- Thrust bearing on which a robot's foot turns over its sole, 45° each way, dry and indoors.
- Datum: the turning axis, at the underside of a 40 mm disc that belongs to the foot.
- The disc has M2 clearance holes at (±16.5, ±7). Its screws reach 3.8 mm below it.
- The anodised aluminium sole's upper face is 5.55 mm below the disc. A play of 0.05 mm is wanted. A shim between the servo's shaft and the horn, nominally 0.55 mm and chosen at assembly in steps of 0.05 mm, sets it and takes up 0.35 mm each way of shaft, horn and sheets.
- An octagonal servo horn, 23.8 mm across its corners, turns with the sole in the middle.
- Load: 21 N, at worst on the foot's rear bearing, 56 mm off the axis. A central screw takes any pull.
- 400 a year.

The ring slides on anodised aluminium without grease, so it is acetal. It is a plain round shape, turned from tube and then drilled and tapped.

Its height is 5.5 mm, which leaves the 0.05 mm of play at nominal sizes; the shim makes up for the scatter of the real ones. The outside matches the disc at 40 mm, because a wide ring resists tilting best. The load can still fall outside the rim; then the central screw pulls with up to 21 × (56 − 19.7) / 19.7 = 39 N. The 31.6 mm bore leaves 3.9 mm round the horn's corners and a wall of 4.2 mm, in which the four screw holes are nearly central.

The mean pressure under a central 21 N is about 0.05 MPa. The screws' tips end 1.7 mm above the sliding face. That face has 0.3 mm chamfers inside and out, so no sharp edge scrapes the sole when the foot tilts.

CAD program (FreeCAD, mm):

```python
"""Foot ring. The thrust ring on which the foot turns on its sole.

The origin is on the turning axis at the sliding face; z points up to the disc, whose underside is at RING_H.
"""

import FreeCAD as App
import Part
from FreeCAD import Vector

T = 1.2
SOLE_T = 2.5
TAP = 2
HORN_GAP = 2  # between the two sheets of the robot's ordinary joints, from which the horn's place is counted
CHEEK_AT = T + HORN_GAP
HORN_AT = CHEEK_AT + T
HORN_T = 3
HORN_FACE = HORN_AT + HORN_T
GLIDE_T, THRUST_PLAY = 2.5, 0.05
SHIM = GLIDE_T + THRUST_PLAY - HORN_GAP
FOOT_Z = SOLE_T + HORN_FACE + SHIM  # the yaw servo's mounting face
DISC_D, RING_BORE, RING_CHAMFER = 40, 31.6, 0.3
RING_H = FOOT_Z - 2 * T - SOLE_T - THRUST_PLAY  # under the robot's weight the ring stands on the sole: the spline only turns it
RING_SCREWS = [(i * 16.5, j * 7) for i in (-1, 1) for j in (-1, 1)]

ring = Part.makeCylinder(DISC_D / 2, RING_H)
ring = ring.cut(Part.makeCylinder(RING_BORE / 2, RING_H + 2, Vector(0, 0, -1)))
ring = ring.makeChamfer(RING_CHAMFER, [e for e in ring.Edges if e.BoundBox.ZMax < RING_H / 2])
ring = ring.cut([Part.makeCylinder(TAP / 2, RING_H + 2, Vector(x, y, -1)) for x, y in RING_SCREWS])

result = ring
Part.show(result)
```
